A tracked robot of 550 kg carries each track's running gear on one rail, screwed to the flat side of its steel hull. Datum: the front pivot; (aft,up) in mm.

- Four welded pivot pins with 50 mm spigots: (0,0), (97,35), (312,35), (527,35).
- Hull threads, M10: (79,-33), (41,54), (161,36), (324,-33), (374,76), (539,-33), (589,76).
- Three spring brackets, outside. Each has two 12 mm dowels at height 119, aft 86 and 226, 371 and 441, 586 and 656. Each has two M10 screws from outside at heights 87 and 65, aft 156, 406, 621.
- Two roller posts, outside, held by M8 screws from the hull's side at height 103, aft 272, 296, 522, 546.
- Load: 6.3 kN upward in all, with the water jet aimed to the other side, 98 mm out from the hull.
- The drive's flange begins 731 aft.
- Mud and water. Left and right sides, 240 a year; any bracket must fit any rail.

The rail is a flat plate with many holes, so it is laser-cut from 12 mm S355, to which the pins can be welded. It measures 730 × 190 mm and ends 54 mm short of the drive's flange.

The load tries to pull the lower edge off the hull: 6.3 kN × 98 mm = 617 N m. Over the 172 mm from the top edge to the lower screws that is 3.6 kN on three M10 screws, which is little.

Two round dowel holes for each bracket would demand a matched pitch. So the front hole is reamed, and the rear one is a slot, 12 mm high with 1 mm of room fore and aft. Both still bear the springs' lift, and brackets interchange.

The posts' M8 holes are countersunk on both faces, with 3 mm of straight hole left between. Everything else goes straight through, so one rail serves either side.

CAD program (CadQuery, mm):

```python
"""Rail. x runs aft and y up, as in the brief, but the brief's datum, the front pivot, lies at (-409, 189) here."""

import cadquery as cq

CLEAR = {3: 3.4, 4: 4.5, 5: 5.5, 6: 6.6, 8: 9, 10: 11, 12: 13.5}
STATION, ARM_RUN, PIVOT_Z = 215, 137, 224
PIVOTS_Y = [-312 + k * STATION for k in range(3)]
ROCKER_PIVOT = (-409, 189)
ROLLERS_Y, ROLLER_Z = (-125, 125), 371
PIN_SPIGOT = 50
STOP_D = 12
RAIL_T, RAIL_Y, RAIL_Z = 12, (-462, 268), (138, 328)
RAIL_BOLTS = [(-330, 156), (-368, 243), (-248, 225), (-85, 156), (-35, 265), (130, 156), (180, 265)]
EYE_Z = 302
EYE_LEAD = 8
FRONT_EYE_Y = -323
EYES_Y = [y + ARM_RUN - EYE_LEAD for y in PIVOTS_Y]
BRACKET_DOWEL_Z = 6
LEG_BOLTS = (-26, -48)
DOWEL_FLOAT = 1  # each bracket's rear dowel stands in a slot of the rail, 12 H7 high, with this room fore and aft
BRACKETS, OTHER_EYE = ("Long bracket", "Short bracket", "Short bracket"), {"Long bracket": FRONT_EYE_Y - EYES_Y[0], "Short bracket": -70}
POST_BOLTS, POST_BOLT_Z = (-12, 12), -79


def countersink(body, face, points, size):
    """For ISO 10642 screws."""
    return (
        body.faces(face)
        .workplane(origin=(0, 0, 0))
        .pushPoints(points)
        .cskHole(CLEAR[size], 2.24 * size, 90)
    )


def bracket_dowels():
    return [(y + u, EYE_Z + BRACKET_DOWEL_Z) for y, piece in zip(EYES_Y, BRACKETS) for u in (OTHER_EYE[piece], 0)]


def dowel_slots():
    return bracket_dowels()[1::2]


def bracket_bolts():
    return [(y + OTHER_EYE[piece] / 2, EYE_Z + v) for y, piece in zip(EYES_Y, BRACKETS) for v in LEG_BOLTS]


def post_bolts():
    return [(y + u, ROLLER_Z + POST_BOLT_Z) for y in ROLLERS_Y for u in POST_BOLTS]


part = (
    cq.Workplane("XY", origin=(RAIL_Y[0], RAIL_Z[0], 0))
    .box(RAIL_Y[1] - RAIL_Y[0], RAIL_Z[1] - RAIL_Z[0], RAIL_T, centered=False)
    .edges("|Z and <X").fillet(30)
    .edges("|Z and >X").fillet(12)
)
part = (
    part.faces(">Z").workplane(origin=(0, 0, 0))
    .pushPoints([ROCKER_PIVOT] + [(y, PIVOT_Z) for y in PIVOTS_Y]).hole(PIN_SPIGOT + 0.3)
    .pushPoints(RAIL_BOLTS).hole(CLEAR[10])
    .pushPoints(bracket_dowels()[::2]).hole(STOP_D)
    .pushPoints(dowel_slots()).slot2D(2 * DOWEL_FLOAT + STOP_D, STOP_D).cutThruAll()
    .pushPoints(bracket_bolts()).hole(10)
)
part = countersink(part, ">Z", post_bolts(), 8)  # on both faces, so that one rail serves either side
part = countersink(part, "<Z", [(x, -y) for x, y in post_bolts()], 8)  # y points down on the underside

result = part
```
